Datum: the floor, on the cylinder's axis.

- Closes the bottom of a 9 kg powder extinguisher, and is what it stands on.
- The barrel above is S355 steel, 180 mm outside, 1.6 mm wall; its lower rim is at 54.7 mm.
- A pick-up tube, 16 mm across, hangs on the axis. Its lowest point is at 17.4 mm and needs 10 mm of free height below it. Powder should run towards it.
- The stowed nozzle hangs alongside, so nothing may reach beyond 99 mm from the axis.
- Inside pressure is 27 bar at proof; no burst below 55 bar.
- The unit weighs 5.2 kg empty, with its centre of mass about 280 mm up, and must then stand on a 5 degree slope.
- Floors may be wet.
- 200,000 a year.

Powder should run to the middle, so the base is a dish that bulges outward, with a 190 mm crown. Its lowest point would rock on the floor; five pressed feet on a 100 mm circle lift it 2 mm clear. Each foot has a flat sole about 21 mm across. The tipping edge is then 50 cos 36° + 10.3 = 51 mm from the axis, which holds the empty unit to about 10 degrees.

Pressure bends the metal between the feet, so I use 2.5 mm S355 and blend the feet in with 10 mm radii. The burst test must confirm this.

The rim steps outward to a 180.5 mm bore and laps the barrel by 3.3 mm, with room for a weld all round. The step's cone stops the barrel's end. Outside, the rim reaches 92.75 mm from the axis.

Blanking, drawing, a restrike for feet and step, and a trim make it. Nothing is undercut. Bare S355 would rust on a wet floor and lose wall, so the cylinder is painted outside after welding, soles included. Inside, the middle lies 13 mm below the pick-up tube.

The model, in CadQuery:

```python
"""Base."""

from math import sqrt
import cadquery as cq

SHELL_R = 90
BASE_WALL = 2.5  # thicker, since pressure bends it between the feet
BASE_CROWN_R, BASE_KNUCKLE_R, BASE_APEX, BASE_RIM = 190, 36, 2, 58
STEP_Z, STEP_H, LAP_PLAY = 50.5, 3.5, 0.25  # the base's rim is stepped out to lap the shell; the weld's bead is not drawn
FEET, FOOT_CIRCLE_R, FOOT_R, FOOT_BLEND = 5, 50, 21, 10
SOLE_R, SOLE_EDGE_R = 12, 5  # flat under each foot, so that even the empty unit stands on a slope of 10 degrees


def base_form(inset):
    """The base's outside, or the room that lies inset within it."""
    r, crown, centre, step = SHELL_R - inset, BASE_CROWN_R - inset, BASE_APEX + BASE_CROWN_R, BASE_WALL + LAP_PLAY
    z = STEP_Z + inset * step / STEP_H / 2
    top = BASE_RIM + inset  # the room runs out through the rim

    # the knuckle is tangent to the crown and to the wall
    knuckle = BASE_KNUCKLE_R - inset
    knuckle_x = r - knuckle
    knuckle_drop = sqrt((crown - knuckle) ** 2 - knuckle_x**2)
    reach = crown / (crown - knuckle)

    form = (
        cq.Workplane("XZ")
        .moveTo(0, centre - crown)
        .radiusArc((knuckle_x * reach, centre - knuckle_drop * reach), -crown)
        .radiusArc((r, centre - knuckle_drop), -knuckle)
        .lineTo(r, z)
        .lineTo(r + step, z + STEP_H)
        .lineTo(r + step, top)
        .lineTo(0, top)
        .close()
        .revolve(360, (0, 0), (0, 1))
    )

    foot = cq.Workplane("ZX", origin=(0, 0, sqrt(FOOT_R**2 - SOLE_R**2))).sphere(FOOT_R - inset).val()
    feet = cq.Workplane("XY").polarArray(FOOT_CIRCLE_R, 180, 360, FEET).eachpoint(lambda loc: foot.moved(loc))

    # the crown is a sphere too, but centred on the axis
    form = (
        form.union(feet)
        .faces("%SPHERE")
        .filter(lambda f: sqrt(f.Center().x ** 2 + f.Center().y ** 2) > FOOT_CIRCLE_R / 2)
        .edges()
        .fillet(FOOT_BLEND + inset)
    )

    above = cq.Workplane("XY", origin=(0, 0, inset)).box(
        3 * SHELL_R, 3 * SHELL_R, 2 * BASE_RIM, centered=(True, True, False)
    )
    return form.intersect(above).faces("<Z").edges().fillet(SOLE_EDGE_R - inset)


base = base_form(0).cut(base_form(BASE_WALL))

result = base
```
